Two brush rollers in a small sweeping robot each need a stub shaft at one end. The roller's core is nylon, with a reamed hole 5 mm across and 13 mm deep in its end face. The stub runs in a 624 ball bearing, 4 × 13 × 5 mm, whose near side lies 3 mm from that face and whose inner ring is 6.9 mm across. A cover closes the bearing's far side. The rollers turn at 1,490 rpm in dust and hair, and belt pull loads the stub with up to about 20 N across its axis. With two in every robot, 200 are needed a year.

One turned piece of free-cutting steel does three jobs in line.

The shank is 5.05 mm across for a press fit in the 5 mm hole. It is 12 mm long, which leaves 1 mm at the bottom of the hole for air and chips.

Next comes a 6 mm collar, 2.9 mm long. It stops the shank at the core's face and sets the bearing's place with 0.1 mm of end play. At 6 mm it can touch only the inner ring.

The bearing seat is 3.99 mm, a sliding fit, so the bearing goes on and off by hand. It is 4.8 mm long and ends inside the 5 mm bearing, clear of the cover.

Strength isn't critical: 20 N at the bearing's middle, 5.5 mm from the core, gives 110 N mm, about 9 MPa in the shank.

CAD program (OpenSCAD, mm):

```openscad
// Roller journal.

$fn = 96;

edge = 0.3;  // lead-in on turned ends
journal = [[5.05, -12, 0], [6, 0, 2.9], [3.99, 2.9, 7.7]];  // [diameter, z0, z1]

// Size of the lead-in on a corner next to a step of diameter beside
function lead_in(d, beside, length, edge) =
    min(edge, length / 3, max(d - beside, 0) / 6);

// The outside of a turned piece as [r, z], with a lead-in on each outer corner.
function stepped(steps, edge) = [
    for (i = [0 : len(steps) - 1])
        let (
            d = steps[i][0],
            z0 = steps[i][1],
            z1 = steps[i][2],
            below = i > 0 ? steps[i - 1][0] : 0,
            above = i < len(steps) - 1 ? steps[i + 1][0] : 0,
            low = lead_in(d, below, z1 - z0, edge),
            high = lead_in(d, above, z1 - z0, edge)
        )
        each concat(
            low > 0 ? [[d / 2 - low, z0]] : [],
            [[d / 2, z0 + low], [d / 2, z1 - high]],
            high > 0 ? [[d / 2 - high, z1]] : []
        )
];

module turned(steps, edge = edge) {
    rotate_extrude()
        polygon(concat(
            [[0, steps[0][1]]],
            stepped(steps, edge),
            [[0, steps[len(steps) - 1][2]]]
        ));
}

turned(journal);
```
